Inside a robot joint, the harness runs along the axis through gear, motor and brake. This part guards it, and also carries the output's turning angle to the encoder. Datum: its end in the output flange.

- Flange bore 22 mm, 7.5 deep, bonded.
- Grease seal for a 22 mm shaft at 38.5 to 42.5 mm, fitted over the far end. It turns at up to about 2,400 rpm against this part.
- Hollow motor shaft round it, 25 mm bore.
- Ball bearing 20 × 27 × 4 at 138.5 to 142.5 mm.
- Encoder ring, 20 mm bore, at 146.5 to 151.5 mm, held by an M2.5 set screw at 0.1 N·m. It must run true.
- The largest plug on the harness is 17.5 mm over its corners and has to pass through.
- It carries no drive torque.
- 600 a year.

The plug and the bearing leave little between them. An 18 mm bore passes the plug, so the wall under the 20 mm bearing is only 1 mm. It has to take a set screw there, and a seal lip rubs at 2.8 m/s further down. Aluminium would wear and dent, so this is 42CrMo4 drawn tube, turned and then ground all over outside.

The body is 21.96 mm in diameter and clears the motor shaft by 1.5 mm. At 138.5 mm it steps down to a 19.99 journal for bearing and encoder ring, and the step stops the bearing. Just before it, a 15° cone leads the seal's lip up on to the body without cutting it.

The length is 152 mm, 0.5 past the encoder ring.

Both edges of the bore are rounded by 0.3 mm. The harness twists as the joint turns, and would chafe on the far one if it were sharp. At the journal's end the rounding still leaves 0.4 mm of flat beside the outer chamfer.

The model, in FreeCAD:

```python
"""Large cable tube."""

import math
import FreeCAD as App
import Part
from FreeCAD import Vector

SLIP = 0.04
REGISTER = 0.01  # play of the fine-turned and ground pilots that centre wave generator and encoders (H6/h5)
LEAD = 0.5  # lead-in chamfer
BORE_ROUND = 0.3  # radius on both edges of a cable tube's bore, which spares the harness
PILOT = 2
RING_WIDTH = 5
READER = 3.5
READER_GAP = 0.5
PLATE = 4

z_gear, gear_length, web = -73, 46, 10
front_width, guide_bore = 7, 20  # bearings 6810 and 6704
stack, end_turns, end_plate = 25, 6, 5
legs = 30
tube_d, tube_bore = 22, 18

# levels along the joint's axis
z_web = z_gear - web
z_back = z_gear + gear_length
z_ring = z_back + front_width + 2
z_stack = z_ring + 1 + end_turns
z_end = z_stack + stack + end_turns + 1 + PILOT
z_brake = z_end + end_plate
z_plate = z_brake + legs
z_top = z_plate + PLATE
z_tube = z_web + 2.5
tube_length = z_top + READER + READER_GAP + RING_WIDTH + LEAD - z_tube


def cable_tube_section():
    """Ground all over for the grease seal, which a 15 degree cone leads on; the journal takes bearing and encoder ring."""
    r, journal, shoulder = (tube_d - SLIP) / 2, (guide_bore - REGISTER) / 2, z_plate - z_tube
    bore = tube_bore / 2
    outside = [
        (bore + BORE_ROUND, 0),
        (r - LEAD, 0),
        (r, LEAD),
        (r, shoulder - 1.5),
        (r - 0.4, shoulder),
        (journal, shoulder),
        (journal, tube_length - 0.3),
        (journal - 0.3, tube_length),
        (bore + BORE_ROUND, tube_length),
    ]
    points = [Vector(x, 0, z) for x, z in outside]
    low, high = Vector(bore, 0, BORE_ROUND), Vector(bore, 0, tube_length - BORE_ROUND)
    inset = BORE_ROUND * (1 - math.sqrt(0.5))  # from the sharp corner to the middle of its round
    edges = Part.makePolygon(points).Edges
    edges.append(Part.Arc(points[-1], Vector(bore + inset, 0, tube_length - inset), high).toShape())
    edges.append(Part.LineSegment(high, low).toShape())
    edges.append(Part.Arc(low, Vector(bore + inset, 0, inset), points[0]).toShape())
    return Part.Face(Part.Wire(edges))


result = cable_tube_section().revolve(Vector(0, 0, 0), Vector(0, 0, 1), 360)
Part.show(result)
```
